- Carries a servo motor beside a bearing housing, with a reduction belt between them. Datum: drive axis, in the housing's face; x toward the base, z up; mm.
- Housing: M5 threads on a 48 square; 4 mm dowels at z ±23, standing out 6. A 20 mm sleeve turns on the axis.
- Motor on the housing's side: axis at z −74.3, adjustable 3 up and down; pilot 50 × 3; four 5.5 holes on a 70 circle, screws entered from the motor. Its pulley, 26 over the flanges, passes through from that side.
- Motor nuts: 10 × 12 × 4, with M5 thread.
- Belt cover: reaches from z 32.5 to −117.5, inner sides 63 apart. M3 screws sit 6.5 from the housing's face, at z 0 and −81 on the −x side, −64.5 and −84.5 on the other.
- Belt pull 286 N; motor torque 3 N m.
- 400 a year.

The plate sets the distance between two shafts and lets it change by 3 mm each way for belt tension. I mill it from both sides in 6061-T6, 62.4 × 150 × 11 mm, which leaves the cover 0.3 mm of play at each long edge.

Everything that belongs to the motor is a vertical slot. The pilot's is 50.2 mm wide and 3.5 mm deep, so the motor slides without tilting. A 36 mm opening passes the pulley, and 5.5 mm slots take the screws.

The nuts sit in pockets 10.3 mm wide and 5 mm deep on the belt side. The pockets stop them turning, so the motor is tightened from its own side.

Four counterbored M5 holes hold the plate to the housing. One dowel hole is round and the other a vertical slot, which keeps the plate from turning without fighting the dowels' spacing. A 24 mm hole clears the sleeve. The cover's M3 threads are in the edges.

CAD program (build123d, mm):

```python
"""Motor plate. The origin lies on the drive axis, in the face toward the housing."""

import math
from build123d import *

LEFT = (0, 1, 0)
RIGHT = (0, -1, 0)
SIDES = (-1, 1)
FROM_TOP = (Align.CENTER, Align.CENTER, Align.MAX)
PITCH = {3: 0.5, 4: 0.7, 5: 0.8, 6: 1.0}
CORE = {3: 2.5, 4: 3.3, 5: 4.2, 6: 5.0}  # tap drills
CLEAR = {3: 3.4, 4: 4.5, 5: 5.5}
SINK = {4: 8, 5: 9}  # counterbores
RUN_OUT = 2.5  # pitches of drilled hole under a blind thread
LEAD_IN, POCKET_LEAD_IN = 0.3, 0.5
DOWEL, DOWEL_L = 4, 12  # ISO 2338
DOWEL_DEEP = DOWEL_L / 2 + 1
DOWEL_SLOT = (4.6, 4.02)  # the second dowel of each pair meets a slot
PLATE_SINK = 5.5
AXIS_Z = 39.5
HOUSING_GRID = 48
CASE_DOWEL = 23  # above and below the drive axis
STAGE_CENTRES = 74.3
STAGE_TAKE_UP = 3
CASE_W = 65
CASE_H = 150
CASE_TOP = 72
MOTOR_PLATE_T = 11
SHEET_T = 1
SHEET_PLAY = 0.3
MOTOR_PLATE_W = CASE_W - 2 * (SHEET_T + SHEET_PLAY)
CASE_SCREW_Y, CASE_THREAD = 6.5, 6
FRONT_SCREWS_Z = (39.5, -41.5)
REAR_SCREWS_Z = (-25, -45)  # under the base, where a driver reaches them
SHAFT_HOLE, PULLEY_HOLE, PILOT_PLAY, PILOT_DEEP = 24, 36, 0.2, 3.5
MOTOR_NUT_W = 10
MOTOR_NUT_L = 12
NUT_SLOT_W, NUT_SLOT_L, NUT_SLOT_DEEP, NUT_SLOT_R = MOTOR_NUT_W + 0.3, MOTOR_NUT_L + 2 * STAGE_TAKE_UP + 1, 5, 2.2
MOTOR_PILOT = 50
MOTOR_PCD = 70
MOTOR_BOLT = MOTOR_PCD / 2 * math.cos(math.radians(45))
CASE_BOLTS = [(a * HOUSING_GRID / 2, b * HOUSING_GRID / 2) for a in SIDES for b in SIDES]  # x and z from the drive axis
CASE_DOWELS = [(0, s * CASE_DOWEL) for s in SIDES]
MOTOR_BOLTS = [(a * MOTOR_BOLT, b * MOTOR_BOLT - STAGE_CENTRES) for a in SIDES for b in SIDES]
CASE_SCREWS = [(s, z - AXIS_Z) for s, row in zip(SIDES, (FRONT_SCREWS_Z, REAR_SCREWS_Z)) for z in row]


def facing(at, out):
    """The place at a point on a face, with z pointing out of it."""
    return Plane(at, z_dir=out).location


def drilled(points, out, d, depth):
    with Locations(*[facing(p, out) for p in points]):
        Cylinder(d / 2, depth, align=FROM_TOP, mode=Mode.SUBTRACT)


def chamfered(points, out, d, size=LEAD_IN):
    with Locations(*[facing(p, out) for p in points]):
        Cone(d / 2, d / 2 + size, size, align=FROM_TOP, mode=Mode.SUBTRACT)


def tapped(points, out, size, depth):
    """A blind thread with its run-out."""
    drilled(points, out, size, depth)
    drilled(points, out, CORE[size], depth + RUN_OUT * PITCH[size])


def reamed(points, out, d, depth):
    drilled(points, out, d, depth)
    chamfered(points, out, d)


def counterbored(points, out, size, sink, depth):
    drilled(points, out, CLEAR[size], depth)
    drilled(points, out, SINK[size], sink)


CASE_MID = CASE_TOP - CASE_H / 2 - AXIS_Z  # from the drive axis

t, take_up = MOTOR_PLATE_T, 2 * STAGE_TAKE_UP
with BuildPart() as plate:
    with Locations((0, t / 2, CASE_MID)):
        Box(MOTOR_PLATE_W, t, CASE_H)
    # 60 mm servo face: 50 pilot, four M5 on a 70 circle, all in slots
    for d, depth in ((MOTOR_PILOT + PILOT_PLAY, PILOT_DEEP), (PULLEY_HOLE, t)):
        with BuildSketch(Plane.XZ):
            with Locations((0, -STAGE_CENTRES)):
                SlotCenterToCenter(take_up, d, rotation=90)
        extrude(amount=-depth, mode=Mode.SUBTRACT)
    chamfer(plate.faces().sort_by(Axis.Y)[0].inner_wires()[0].edges(), POCKET_LEAD_IN)
    with BuildSketch(Plane.XZ):
        with Locations(*MOTOR_BOLTS):
            SlotCenterToCenter(take_up, CLEAR[5], rotation=90)
    extrude(amount=-t, mode=Mode.SUBTRACT)
    with BuildSketch(Plane.XZ.offset(-t)):
        with Locations(*MOTOR_BOLTS):
            RectangleRounded(NUT_SLOT_W, NUT_SLOT_L, NUT_SLOT_R)
    extrude(amount=NUT_SLOT_DEEP, mode=Mode.SUBTRACT)
    drilled([(0, t, 0)], LEFT, SHAFT_HOLE, t)
    counterbored([(x, t, z) for x, z in CASE_BOLTS], LEFT, 5, PLATE_SINK, t)
    reamed([(x, 0, z) for x, z in CASE_DOWELS[:1]], RIGHT, DOWEL, DOWEL_DEEP)
    with BuildSketch(Plane.XZ):
        with Locations(CASE_DOWELS[1]):
            SlotOverall(*DOWEL_SLOT, rotation=90)
    extrude(amount=-DOWEL_DEEP, mode=Mode.SUBTRACT)
    for s, z in CASE_SCREWS:
        tapped([(s * MOTOR_PLATE_W / 2, CASE_SCREW_Y, z)], (s, 0, 0), 3, CASE_THREAD)

result = plate.part
```
